This piece limits a valve's stem to a quarter turn, and it lies in the path that earths the stem. 2,000 a year.

The stem is 24 mm round with one flat, 8.5 mm from its axis, on the side of the valve's body. Two fixed bushings, 19 mm across and 7 mm high, stand 30.5 mm to the left and right of the axis, seen from above with the body nearest you. You lie on the flat steel plate that carries them. Shut, you touch both bushings; 90° anticlockwise, you touch both again.

A conical spring, 34 mm across at its foot, presses on your top with 6 to 8 N. Spring and plate are stainless, and charge must pass from one to the other through you.

A hard pull on the handle brings 126 N m. You slide down the stem by 3 mm over the years. It must be hard to fit wrongly. Rain and sun.

Two opposite tabs share the load between the bushings. Parallel sides 61 · sin 45° − 19 = 24.1 mm apart, set at 45° to the bushings' line, give 90°.

The D hole bears on one flat. Over 8 mm of thickness, 126 N m presses at 2 · 126,000 / (8 · 8.47²) = 439 MPa once bedded, which would crush cast 316. So it is 42CrMo4, investment cast, toughened to 30 HRC and then broached.

That steel rusts, so it is plated with 20 µm of nickel and blackened. Underside and spring seat are masked from the black, since bare nickel makes the better contact. The hole is broached with 0.05 mm of play a side, which leaves 0.03 after plating.

The single flat allows only one way round. Upside down, the valve would open clockwise, so a 6 mm dimple under the longer tab marks the side that goes down. A 40 mm hub carries the spring.

The part in OpenSCAD (millimetres):

```openscad
// Indicator stop. Its D hole fits the stem's one flat, so the long tab can only lie on the body's side.

$fn = 96;

STEM_D = 24;
STEM_AF = 17;
GLAND_SPAN = 61;
BUSHING_D = 19;
TRAVEL = 90;
STOP_D = 40;
STOP_T = 8;
LONG_TAB = 28.5;
TAB_CORNER = 2;
SHORT_TAB = 25;
STOP_PLAY = 0.05;  // the play is before plating
MARK_D = 6;
MARK_DEEP = 0.6;  // a dimple under the long tab marks the side that goes down
TAB_W = GLAND_SPAN * sin(TRAVEL / 2) - BUSHING_D;

hole_r = STEM_D / 2 + STOP_PLAY;
flat_y = -STEM_AF / 2 - STOP_PLAY;

eps = 0.01;

module tabs() {
    offset(r = TAB_CORNER) offset(delta = -TAB_CORNER)
        translate([(SHORT_TAB - LONG_TAB) / 2, 0])
            square([LONG_TAB + SHORT_TAB, TAB_W], center = true);
}

module mark() {
    translate([-STOP_D / 2, 0, -eps])
        cylinder(d = MARK_D, h = MARK_DEEP + eps);
}

// The long tab lies over the body, against the left bushing.
module stop_blank() {
    rotate(TRAVEL / 2)
        difference() {
            linear_extrude(STOP_T)
                // round the inner corners where the tabs meet the disc
                offset(r = -TAB_CORNER) offset(delta = TAB_CORNER)
                    union() {
                        circle(d = STOP_D);
                        tabs();
                    }
            mark();
        }
}

module d_hole() {
    translate([0, 0, -eps])
        linear_extrude(STOP_T + 2 * eps)
            intersection() {
                circle(r = hole_r);
                translate([-hole_r, flat_y]) square(2 * hole_r);
            }
}

difference() {
    stop_blank();
    d_hole();
}
```
